Each of a gripper's two jaws is driven by a toothed bar on its leg; 2,000 such bars are needed a year. Datum: middle of the bar's pitch line at its underside, y toward the pinion, z up.

- Pinion: 14 teeth, module 0.5, 20°, profile shift 0.3, 3 mm wide from z 0.3. Its axis is at y 3.65.
- Travel 6 mm, 3 mm each way from the middle.
- Seat on the leg: a ledge at z 0 and an upright face at y −2.85. The upright face is missing over the middle 8.5 mm, where a stop moves.
- Two 2 mm pins, 16 mm apart at z 1.7, lie along y and join bar and leg.
- A disc lies above z 3.6.
- Load: 35 N along the bar, held for long periods.

The pinion's hard teeth need a hard partner, so the blank is milled from 16MnCr5, toothed and case-hardened. Its back is ground afterwards, because that face sets the depth of mesh.

Eight tooth gaps cover 8 × 1.57 = 12.6 mm: the 6 mm of travel and 3.3 mm more at each end for the teeth in contact. The plain ends beyond take the two pin holes, which gives a length of 20 mm. No hole cuts a tooth.

The bar is 3.3 mm high. It covers the pinion's full width and stays 0.3 mm under the disc.

Behind the tooth roots 2.2 mm of steel remains. It bridges the 8.5 mm gap in the seat, where the pinion pushes back with only 35 N × tan 20° = 13 N.

The part in CadQuery (millimetres):

```python
"""Rack. Origin in the middle of its pitch line, on its underside; the teeth point to +y."""

import math
import cadquery as cq

GAP_SHUT = 1
GAP_OPEN = 13
STROKE = (GAP_OPEN - GAP_SHUT) / 2  # of one jaw
MODULE, PRESSURE_ANGLE, BACKLASH = 0.5, 20, 0.02
PINION_TEETH = 14
PINION_SHIFT = 0.3
PINION_R = MODULE * PINION_TEETH / 2
PIN_Z = 21
LEG_TOP = 22.6
LEG_X = -(GAP_SHUT + STROKE) / 2  # its middle stands on the axis at half stroke
RACK_L = 20
RACK_Z = 19.3
RACK_BACK = 6.5
RACK_GAPS = 8
RACK_PIN_D = 2
RACK_PIN_PITCH = 16
RACK_LINE = PINION_R + PINION_SHIFT * MODULE

RACK_PINS = [(LEG_X + s * RACK_PIN_PITCH / 2, PIN_Z) for s in (-1, 1)]

pitch, slope, height = math.pi * MODULE, math.tan(math.radians(PRESSURE_ANGLE)), LEG_TOP - RACK_Z
half = lambda y: (pitch / 2 + BACKLASH) / 2 + y * slope
width = RACK_BACK - RACK_LINE + MODULE
gap = [(s * half(y * MODULE), y * MODULE) for s, y in ((-1, -1.25), (1, -1.25), (1, 1), (-1, 1), (-1, -1.25))]

profile = (
    cq.Sketch()
    .push([(0, MODULE - width / 2)])
    .rect(RACK_L, width)
    .reset()
    .rarray(pitch, 1, RACK_GAPS, 1)
    .polygon(gap, mode="s")
    .reset()
)

result = (
    cq.Workplane("XY")
    .placeSketch(profile)
    .extrude(height)
    .copyWorkplane(cq.Workplane("ZX", origin=(0, MODULE, 0)))
    .pushPoints([(z - RACK_Z, x - LEG_X) for x, z in RACK_PINS])
    .hole(RACK_PIN_D, RACK_BACK)
)
```
